Pilots hang a 160 g action camera on top of a quadcopter's nose, and this mount is the fixed half of its hinge. The camera has two prongs, each 3 mm thick and 3.2 mm apart, that reach 7.5 mm round an M5 thumb screw; a standard thin M5 nut, 8 mm across flats, must stay captive. With the hinge axis as datum, M3 threads lie under the flat roof plate at 16.5 mm ahead and 14.5 mm each side, and at 19.5 mm behind and 12.5 mm each side. The roof's front edge is 20.4 mm ahead, and the battery needs the space from 26 mm behind. Hard turns load the camera with 8 N, and crashes twist it. Rotor vibration should not reach the picture unsoftened. The yearly need is 10,000.

Vibration and crashes both ask for something that gives, so the mount is moulded in TPU. It bends where a rigid lug would snap.

Three lugs take the two prongs: the middle one 3 mm, the gaps 3.3 mm and the outer ones 4.5 mm. The axis stands 9.3 mm above the roof, and the gaps go down to 1.6 mm above it, which leaves 7.7 mm for prongs that need 7.5. The gaps open slightly upward for draft.

The right lug has a hexagonal pocket 7.6 mm across flats, 0.4 mm tighter than a full-size nut, with 1.8 mm of material for the nut to pull against. A standard nut may be as small as 7.78 mm, and the soft wall still grips that one by 0.18 mm; in a pocket of 7.8 mm it would sit 0.02 mm loose and could fall out. The left lug has a shallow round seat for the thumb screw. Seat to nut end is 17.8 mm, so the screw must be 18 mm or longer. The base lies 6.3 mm under the axis and reaches 8.8 mm out from the seat, so a knob wider than 12.6 mm would strike it there: the screw needs a collar under its knob, at most 10.4 mm across and at least 9 mm long.

A 3 mm base spreads the load to the four screws, and a sloping 2.2 mm plinth stiffens the lugs' feet.

The part in build123d (millimetres):

```python
"""Action camera mount. The hinge axis runs along x at y = -73.5, z = 50.8; ahead is -y, left is +x, and the roof's top is at z = 41.5."""

from math import cos, radians, sin, sqrt, tan
from build123d import *

BOTTOM_T = 3
ARM_T = 6
MID_T = 2.5
TOP_T = 2
STANDOFF_L = 22
BOTTOM_Z = 6
ARM_Z = BOTTOM_Z + BOTTOM_T
MID_Z = ARM_Z + ARM_T
DECK_Z = MID_Z + MID_T
TOP_Z = DECK_Z + STANDOFF_L
ROOF_Z = TOP_Z + TOP_T
M3_CLEAR = 3.2
DRAFT = 1
FRONT_POST = (12.5, -54)
CHEEK_TOP_SCREW = (14.5, -90)
SHOULDER = [(17.4, -56.5), (17.4, -52.3), (19, -50.3)]
BROW = [(5, -89.5), (10.5, -93.9), (17.5, -93.9), (17.5, -73), (13.5, -68.4), (13.5, -61.5), *SHOULDER[:2]]
MOUNT_T, PLINTH_H, LUG_R, LUG_W, LUG_MID, LUG_GAP, LUG_HOLE = 3, 2.2, 6.4, 18.6, 3, 3.3, 5.2
LUG_CENTRE, LUG_FOOT = (-73.5, 50.8), (-82.6, -65)
SCREW_SEAT_D, SCREW_SEAT_X, MOUNT_EDGE = 10.4, 8.7, 0.5
NUT_SEAT_X = -6.6
M5_FLATS = 8
MOUNT_HALF = [*BROW, (15, -49.5), (8, -49.5), (5.5, -52), (5.5, -61)]
PLINTH_HALF = [(7, -88.5), (8, -85), (12.7, -81), (12.7, -66), (11, -62.5)]
RAMP_GROOVES, RAMP_PITCH = 3, 1.1
SOFT_GRIP = 0.4  # the smallest standard nut is 0.22 under M5_FLATS


def outline(points, radius=0):
    """A face through the points with its corners rounded; a third number is that corner's own radius."""
    if sum(a[0] * b[1] - b[0] * a[1] for a, b in zip(points, [*points[1:], points[0]])) < 0:
        points = points[::-1]
    corners, bends = [Vector(p[:2]) for p in points], []
    for k, p in enumerate(corners):
        back, on = (corners[k - 1] - p).normalized(), (corners[(k + 1) % len(corners)] - p).normalized()
        r, half = points[k][2] if len(points[k]) > 2 else radius, radians(back.get_angle(on)) / 2
        straight = not r or half > radians(89.9)
        bends.append([p] if straight else [p + back * (r / tan(half)), p + (back + on).normalized() * (r / sin(half) - r), p + on * (r / tan(half))])
    edges = []
    for bend, following in zip(bends, [*bends[1:], bends[0]]):
        edges += [Edge.make_three_point_arc(*bend)] if len(bend) == 3 else []
        edges.append(Edge.make_line(bend[-1], following[0]))
    return Face(Wire(edges))


def flipped(points):
    return [(-p[0], *p[1:]) for p in reversed(points)]


def whole(half):
    return [*half, *flipped(half)]


def both(*places):
    return [(side * x, y) for x, y in places for side in (1, -1)]


def polar(r, degrees):
    return r * cos(radians(degrees)), r * sin(radians(degrees))


def across(x, face):
    """A shape drawn in (y, z), set up at x."""
    return Plane.YZ.offset(x) * face


def lug_seats():
    """The room for the thumb screw's shoulder in the left lug, and for its nut in the right one."""
    screw_seat = Solid.make_cone(SCREW_SEAT_D / 2, SCREW_SEAT_D / 2 + 0.2, 10, Plane.YZ.shift_origin((0, *LUG_CENTRE)).offset(SCREW_SEAT_X))
    nut_seat = across(NUT_SEAT_X, outline([tuple(Vector(LUG_CENTRE) + polar((M5_FLATS - SOFT_GRIP) / sqrt(3), 60 * k))[:2] for k in range(6)]))
    return screw_seat, Solid.extrude(nut_seat, (-10, 0, 0))


plinth_z, (y, z) = ROOF_Z + MOUNT_T + PLINTH_H, LUG_CENTRE
lean = (z + LUG_R - ROOF_Z) * tan(radians(0.5))
with BuildPart() as part:
    extrude(Pos(0, 0, ROOF_Z) * outline(whole(MOUNT_HALF)), MOUNT_T, taper=DRAFT)
    chamfer(part.faces().sort_by(Axis.Z)[-1].edges(), MOUNT_EDGE)
    extrude(Pos(0, 0, ROOF_Z + MOUNT_T) * outline(whole(PLINTH_HALF)), PLINTH_H, taper=40)
    with BuildSketch(Plane.YZ):
        with Locations(LUG_CENTRE):
            Circle(LUG_R)
        front, back = polar(LUG_R, 160), polar(LUG_R, 15)
        add(outline([(LUG_FOOT[0], ROOF_Z + MOUNT_T), (LUG_FOOT[1], ROOF_Z + MOUNT_T), (y + back[0], z + back[1]), (y + front[0], z + front[1])]))
    extrude(amount=LUG_W / 2, both=True)
    add(lug_seats(), mode=Mode.SUBTRACT)
    for side in (1, -1):
        inner, outer = side * LUG_MID / 2, side * (LUG_MID / 2 + LUG_GAP)
        gap = [(inner, ROOF_Z + 1.6), (outer, ROOF_Z + 1.6), (outer + side * lean, z + LUG_R + 1), (inner - side * lean, z + LUG_R + 1)]
        extrude(Plane.XZ.offset(-LUG_FOOT[0]) * outline(gap), LUG_FOOT[0] - LUG_FOOT[1], mode=Mode.SUBTRACT)
    with Locations(Plane.YZ), Locations(LUG_CENTRE):
        Cylinder(LUG_HOLE / 2, 2 * LUG_W, mode=Mode.SUBTRACT)
    with Locations((0, PLINTH_HALF[0][1] + 3.2, plinth_z)), GridLocations(1, RAMP_PITCH, 1, RAMP_GROOVES):
        Box(9, 0.4, 0.4, rotation=(45, 0, 0), mode=Mode.SUBTRACT)
    with Locations(*[(x, y, ROOF_Z + MOUNT_T) for x, y in both(CHEEK_TOP_SCREW, FRONT_POST)]):
        Hole(M3_CLEAR / 2)

result = part.part
```
